A stylus arm that presses with 50 mN at most swings on two small ball bearings, 4 x 9 x 4 mm, one in each cheek of an aluminium fork. Both 9 mm bores are open to the outside and need closing. I'd like one design for both; that makes 240 a year for 120 machines.

Measured from the pivot's axis and each cheek's outer face:
- Rear: the bearing lies flush with the face. Its outer ring offers a land from 7.4 to 9 mm across and must be stopped there. The inner ring, 5.6 mm across, turns with the arm.
- Front: a coil spring, 7.5 mm inside and 8.7 mm outside, must be held flush with the face. It preloads both bearings with 3 N.
- Each face has two M2.5 threads, 8.5 mm to either side, reaches at least 13 mm to either side and runs 15 mm down.
- The sensor's cover is 5.5 mm from the front face.

Two different things have to be held: a bearing's outer ring at the rear and a spring at the front. The hole in the middle lets one flat plate do both. At 6.5 mm it clears the turning inner ring by 0.45 mm all round, so the cap adds no friction to the arm. It is still smaller than the ring's 7.4 mm land and the spring's 7.5 mm inside, so both bear on their full width.

The load is slight. Taking 3 N in the middle of the 17 mm between the screws, the stress beside the hole is (3 x 17 / 4) / (7.5 x 2² / 6) = 2.6 MPa. Room decides the thickness instead: 2 mm of plate and a 2.5 mm screw head leave 1 mm to the cover, and 3 mm plate would leave none.

The outline is 25 x 14 mm with 3 mm corners, inside the 26 mm that both cheeks offer. It is laser-cut from stainless steel, tumbled and passivated, so no coating can flake off beside the bearings.

The model, in CadQuery:

```python
"""Pivot cap."""

import cadquery as cq

CLEARANCE = {1.6: 1.8, 2: 2.4, 2.5: 2.9, 3: 3.4, 4: 4.5, 5: 5.5, 6: 6.6, 10: 12}

PLATE = 2
PIVOT_CAP_HOLE = 8.5


def make_pivot_cap():
    return (
        cq.Workplane("XY")
        .rect(25, 14)
        .extrude(PLATE)
        .edges("|Z")
        .fillet(3)
        .faces(">Z")
        .workplane(origin=(0, 0, PLATE))
        .hole(6.5)
        .pushPoints([(-PIVOT_CAP_HOLE, 0), (PIVOT_CAP_HOLE, 0)])
        .hole(CLEARANCE[2.5])
    )


result = make_pivot_cap()
```
